The right end of a gas grill's lid hangs on an 8 mm hinge bush, and must let the lid turn 90 degrees and then stand open on its own; 15,000 a year, hot and outdoors. From the hinge axis, the cover it closes is 1 mm sheet running 95 mm above, from 17 mm behind to 146 mm in front, then sloping to 264 mm in front at 23 mm above and dropping to the firebox's rim, with 15 mm flanges that lap this part's outer face. The rim is 17 mm below the axis, reaches 12 mm inwards from the plane of that outer face and ends 41 mm behind the axis, while a fixed plate 9 to 14 mm inboard starts 8 mm in front of it. A handle on an M5 screw, 180 mm in front and 18 mm above, takes up to 135 N when the grill is jolted in carrying.

The rear edge is the stop. It lies 17 mm behind the axis, the same distance as the rim is below it, so after 90 degrees it lies flat on the rim. A flange 60 mm long and 6.5 mm wide makes a foot there, which bears over 23 mm of the rim.

A square lower rear corner would be 20.5 mm from the axis and would dig into the rim on the way. It is rounded to 14.5 mm about the axis, which clears the rim by 2.5 mm.

When shut, the lid rests on a second flange, 186 x 19 mm, turned inwards along the bottom. It ends 37 mm in front of the axis, well short of the fixed plate.

The part is 1 mm 304 stainless, blanked, pierced and folded. The hinge hole is 8.2 mm for the 8 mm bush, and the handle's hole is 5.5 mm.

The part in OpenSCAD (millimetres):

```openscad
/*
Hood end right: the lid's right end.

x runs to the rear, y up and z outwards; names in _Y and _Z count along x and y.
The origin lies on the outer face at the rim's height, 105 mm in front of the hinge axis and 17 mm below it.
*/

$fn = 96;

T = 1;
RELIEF = 0.5; // straight metal that sets a bend free of its neighbours
SETBACK = 2 * T + RELIEF; // from a flange's outer face to the edge of its plate
CORNER = 3; // free corners
HALF_D = 159;
HOOD_H = 112;
HOOD_LIP = 40;
HOOD_TOP = 163;
HINGE_Y = 105;
HINGE_Z = 17;
HOOD_BACK = HINGE_Y + HINGE_Z; // so the open hood lies flat on the rim
// flanges that the shut hood rests on
SILL_Y = -25;
SILL_L = 186;
SILL_W = 19;
// flanges that the open hood rests on
HEEL_Z = 65;
HEEL_L = 60;
HEEL_W = 6.5;
KNOB_Y = -75;
KNOB_Z = 35;
SCREW_HOLE = 5.5;
PIVOT_HOLE = 8.2;
EPS = 0.01; // overlap

// Points of an arc about the middle of a flange's bend
function bend(r, from, to) = [
    for (i = [0:$fn / 4])
        let (a = from + (to - from) * i / ($fn / 4))
        [2 * T + r * cos(a), 2 * T + r * sin(a)]
];

// A flange on a plate's edge, turned inwards (to -z). middle lies where their outer faces would meet;
// along is the edge's angle to x, with the plate on its left.
module flange(middle, along, length, height) {
    translate(middle)
        rotate([0, 180, along])
            intersection() {
                rotate([90, 0, 90])
                    linear_extrude(length + 2 * EPS, center = true)
                        polygon(concat(
                            [[SETBACK + EPS, 0], [SETBACK + EPS, T]],
                            bend(T, 270, 180),
                            [[T, height + EPS], [0, height + EPS]],
                            bend(2 * T, 180, 270)
                        ));

                // rounds the free corners
                translate([0, SETBACK + 2 * EPS, 0])
                    rotate([90, 0, 0])
                        linear_extrude(SETBACK + 3 * EPS)
                            hull() {
                                translate([-length / 2, -EPS])
                                    square([length, T]);
                                for (side = [-1, 1])
                                    translate([side * (length / 2 - T), height - T])
                                        circle(T);
                            }
            }
}

// The plate lies inside the hood's bent sheet
front = HOOD_BACK - HOOD_TOP;
pitch = atan2(HOOD_H - HOOD_LIP, front + HALF_D);
top = HOOD_H - 2 * T;
slope = [front + 2 * T * tan(pitch / 2), top];
lip = [2 * T - HALF_D, HOOD_LIP - 2 * T * tan(45 - pitch / 2)];
back = HOOD_BACK - SETBACK;

module plate() {
    translate([0, 0, -T])
        linear_extrude(T)
            difference() {
                offset(r = CORNER)
                    offset(delta = -CORNER)
                        polygon([[back, top], slope, lip, [lip[0], SETBACK], [back, SETBACK]]);

                // round the hinge
                difference() {
                    translate([HINGE_Y, SETBACK - EPS])
                        square([back - HINGE_Y + EPS, HINGE_Z - SETBACK + EPS]);
                    translate([HINGE_Y, HINGE_Z])
                        circle(HINGE_Z - SETBACK);
                }

                translate([HINGE_Y, HINGE_Z])
                    circle(d = PIVOT_HOLE);
                translate([KNOB_Y, KNOB_Z])
                    circle(d = SCREW_HOLE);
            }
}

union() {
    plate();
    flange([SILL_Y, 0, 0], 0, SILL_L, SILL_W);
    flange([HOOD_BACK, HEEL_Z, 0], 90, HEEL_L, HEEL_W);
}
```
